This piece sits at the front of a drawer slide's middle rail. It guides the drawer's rail in and stops it at both ends of travel. Datum: the middle rail's front end (x), centre line (y), back of its web (z).

- Seat: a flat 12.5 mm wide with its top at z 4.0, and 50° slopes down to z 1.2. It has two windows, x 3.5 to 8, |y| 4.2 to 10.5, and a 3.1 mm hole at (10.5, 2). The flanges on either side leave 31 mm between them, but only 29.6 mm at their lips, z 9.0.
- The drawer's rail is 24 mm wide, with edges at z 4.1 and web at z 9.8. It may arrive 1.5 mm high or low.
- Its screw heads pass within |y| 6.5, down to z 7.3.
- Open: a latch, y 5 to 8.8, z 6 to 9.8, strikes at x 12 with 150 N.
- Shut: the rail's front tab stops at x −2.8 with 150 N.
- A ball cage must park at x 12; its notch narrows to 7.2 mm, 9.5 mm behind its front.
- 500,000 a year.

So many faces in one small piece call for a moulding, and the latch's blow calls for stiffness: PA6-GF30, injection moulded.

Two horns form a funnel, 27.4 mm wide at the mouth and 24.5 mm at the throat, so a rail 1.7 mm off centre still finds its way. The post behind it is stepped. The low step passes under the screw heads and the tall part stands beside them. Together they offer the latch about 8.4 mm², so 18 MPa.

A rivet alone would take that blow on a 3 mm shank. Two keys fill the rail's windows with 0.05 mm of play and carry it into the steel at about 10 MPa. The rivet only holds the block down, its head sunk in the deck.

A wedge-shaped nose, 8 mm wide at its tip, stops the front tab and bears on the rail's end. Behind the deck two thin prongs, 8.2 mm over their tips, snap through the cage's 7.2 mm notch.

The model, in FreeCAD:

```python
"""Guide block. A funnel leads the inner rail onto its balls. The lever strikes the post, and two keys pass the blow to the steel."""

from math import radians, sin, tan
import FreeCAD as App
import Part
from FreeCAD import Vector

MIDDLE_X, INNER_X = 6, 2  # the rails' fronts when shut
T, R = 1.21, 1  # the rails' strip, in the first stock gauge over 1 mm, and its inside bend radius
CORNER = R + T
DRAFT, BLEND, CLEAR = 1, 0.5, 0.3  # the mouldings' draft, least radius and running clearance
RIVET_HOLE = 3.1
HEAD_D = 5.5
HEAD_H = 0.8
BLOCK_GRIP = 2.2
CROWN = 12.5
RISE = 2.8
RAMP = 50
BLOCK_RIVET, KEY_X, KEY_L, KEY_IN, KEY_OUT = (10.5, 2), 3.5, 4.5, 4.2, 10.5  # seat of the guide block: rivet and two windows
BLOCK_L, BLOCK_W, HORN_H, THROAT = 12, 29, 8.8, 24.5
DECK_W, SADDLE_W, SOLE, TROUGH, DECK = 15.8, 14.8, 1.4, 3.7, RISE + BLOCK_GRIP + HEAD_H
FLARE_L, RIM, KEY_PLAY = 5, 0.8, 0.05  # the funnel's length, and its wall at the mouth; round each key
NOSE, NOSE_W = MIDDLE_X - INNER_X - T, 8  # stops the inner rail's front tab
STEP_IN, POST_IN, POST_OUT, POST_L = 5.3, 6.9, 8.8, 5.5  # the stepped post that the lever strikes
STEP_H, POST_H = 1.3, 3.75  # above the deck; the drawer screws' heads pass over the step and beside the post
TAIL_L, TAIL_W = 2.5, 10.4  # the deck runs on into the inner cage's notch
PRONG_L, PRONG_W, PRONG_Y, PRONG_BUMP = 8, 1.4, 2.8, 0.6  # two springy prongs that catch the inner cage


def rounded_wire(x, corners):
    """A closed wire across the block at x. Each corner is (y, z, radius)."""
    points = [Vector(x, y, z) for y, z, radius in corners]
    rounds = []
    for i, point in enumerate(points):
        radius = corners[i][2]
        back = (points[i - 1] - point).normalize()
        ahead = (points[(i + 1) % len(points)] - point).normalize()
        half_angle = back.getAngle(ahead) / 2
        reach = radius / tan(half_angle)
        middle = point + (back + ahead).normalize() * (radius / sin(half_angle) - radius)
        rounds.append((point + back * reach, middle, point + ahead * reach))
    edges = []
    for i, (start, middle, end) in enumerate(rounds):
        edges.append(Part.LineSegment(rounds[i - 1][2], start).toShape())
        if corners[i][2]:
            edges.append(Part.Arc(start, middle, end).toShape())
    return Part.Wire(edges)


def upright_edges(shape):
    """The shape's edges along Z."""
    return [e for e in shape.Edges if max(e.BoundBox.XLength, e.BoundBox.YLength) < 0.01]


def block_sole(half):
    """Half the guide block's underside, which sits on the middle rail's raised centre."""
    y, z = SADDLE_W / 2, RISE + T
    return [(y, z, 0), (y + (z - SOLE) / tan(radians(RAMP)), SOLE, 0), (half, SOLE, 0)]


def block_section(x, throat, trough, deck):
    """Across the guide block: two horns, a trough for each flange of the inner rail, and the deck."""
    lean = HORN_H * tan(radians(DRAFT / 2))
    tip = (BLOCK_W - throat) / 6
    half = [*block_sole(BLOCK_W / 2), (BLOCK_W / 2 - lean, HORN_H, tip), (throat / 2 + lean, HORN_H, tip), (throat / 2, trough, BLEND),
            (DECK_W / 2 + (deck - trough) / tan(radians(RAMP)), trough, BLEND), (DECK_W / 2, deck, 0)]
    return rounded_wire(x, half + [(-y, z, radius) for y, z, radius in reversed(half)])


def post_section(x, size):
    """Across the stepped post, from the block's seat up."""
    inside, outside, deck = STEP_IN - POST_IN, POST_OUT - POST_IN, DECK - seat
    corners = [(inside, 0, 0), (outside, 0, 0), (outside, deck + POST_H, 0), (0, deck + POST_H, 0),
               (0, deck + STEP_H, BLEND), (inside, deck + STEP_H, 0)]
    return rounded_wire(x, [(POST_IN + y * size, seat + z * size, radius * size) for y, z, radius in corners])


def slot(start, end):
    """A round-ended bar of the prongs' width, as thick as the deck."""
    along = (end - start).normalize() * (PRONG_W / 2)
    across = Vector(-along.y, along.x, 0)
    outline = Part.Wire([
        Part.LineSegment(start - across, end - across).toShape(),
        Part.Arc(end - across, end + along, end + across).toShape(),
        Part.LineSegment(end + across, start + across).toShape(),
        Part.Arc(start + across, start - along, start - across).toShape(),
    ])
    return Part.Face(outline).extrude(Vector(0, 0, DECK - seat))


seat = RISE + T
mouth = block_section(0, BLOCK_W - 2 * RIM, SOLE + RIM, seat + RIM)
throat = block_section(FLARE_L, THROAT, TROUGH, DECK)

# keys, which fill the windows across the slopes of the middle rail's web, less some play
bend = tan(radians(RAMP / 2))
foot = CROWN / 2 + RISE / tan(radians(RAMP)) + 2 * (R + T / 2) * bend
window = Part.makeBox(KEY_L - 2 * KEY_PLAY, KEY_OUT - KEY_IN - 2 * KEY_PLAY, HORN_H,
                      Vector(KEY_X + KEY_PLAY, KEY_IN + KEY_PLAY, 0))
window = window.makeFillet(T / 2 - KEY_PLAY, upright_edges(window))
key_section = rounded_wire(0, [
    (0, RISE, 0),
    (CROWN / 2 + R * bend, RISE, R),
    (foot - CORNER * bend, 0, CORNER),
    (KEY_OUT, 0, 0),
    *[(y, z + RIM, 0) for y, z, radius in reversed(block_sole(KEY_OUT))],
    (0, seat + RIM, 0),
])
key = Part.Face(key_section).extrude(Vector(BLOCK_L, 0, 0)).common(window)
other_key = key.mirror(Vector(0, 0, 0), Vector(0, 1, 0))

funnel = Part.makeLoft([mouth, throat], True, True)
body = Part.Face(throat).extrude(Vector(BLOCK_L - FLARE_L, 0, 0))

# a wedge of a nose, which bears on the rail's end
nose = Part.Face(Part.makePolygon([
    Vector(0, CROWN / 2, RISE),
    Vector(-NOSE, NOSE_W / 2, RISE),
    Vector(-NOSE, -NOSE_W / 2, RISE),
    Vector(0, -CROWN / 2, RISE),
    Vector(0, CROWN / 2, RISE),
])).extrude(Vector(0, 0, T + RIM))

# the post, with a prow that grows out of the funnel
post = Part.makeLoft([post_section(x, size) for x, size in ((0, 0.12), (BLOCK_L - POST_L, 1), (BLOCK_L, 1))], True, True)

# the deck's tail, and the prongs on it
tail = Part.makeBox(2 * TAIL_L, TAIL_W, DECK - seat, Vector(BLOCK_L - TAIL_L, -TAIL_W / 2, seat))
tail = tail.makeFillet(TAIL_L - BLEND, upright_edges(tail))
prongs = []
for side in (-1, 1):
    root = Vector(BLOCK_L, side * PRONG_Y, seat)
    tip = root + Vector(TAIL_L + PRONG_L, 0, 0)
    prongs += [slot(root, tip), slot(tip, tip + Vector(0, side * PRONG_BUMP, 0))]
tail = tail.multiFuse(prongs).removeSplitter()
tail = tail.makeFillet(BLEND, [e for e in upright_edges(tail) if abs(e.CenterOfMass.x - BLOCK_L - TAIL_L) < CLEAR])

block = key.multiFuse([other_key, funnel, body, nose, post]).removeSplitter()
post_foot = Vector(BLOCK_L - POST_L / 2, STEP_IN, DECK)
block = block.makeFillet(CLEAR, [min(block.Edges, key=lambda e: e.CenterOfMass.distanceToPoint(post_foot))])
block = block.fuse(tail).removeSplitter()

rivet_hole = Part.makeCylinder(RIVET_HOLE / 2, DECK, Vector(*BLOCK_RIVET, 0))
head_recess = Part.makeCylinder((HEAD_D + CLEAR) / 2, HEAD_H, Vector(*BLOCK_RIVET, DECK - HEAD_H))
result = block.cut(rivet_hole.fuse(head_recess)).removeSplitter()
Part.show(result)
```
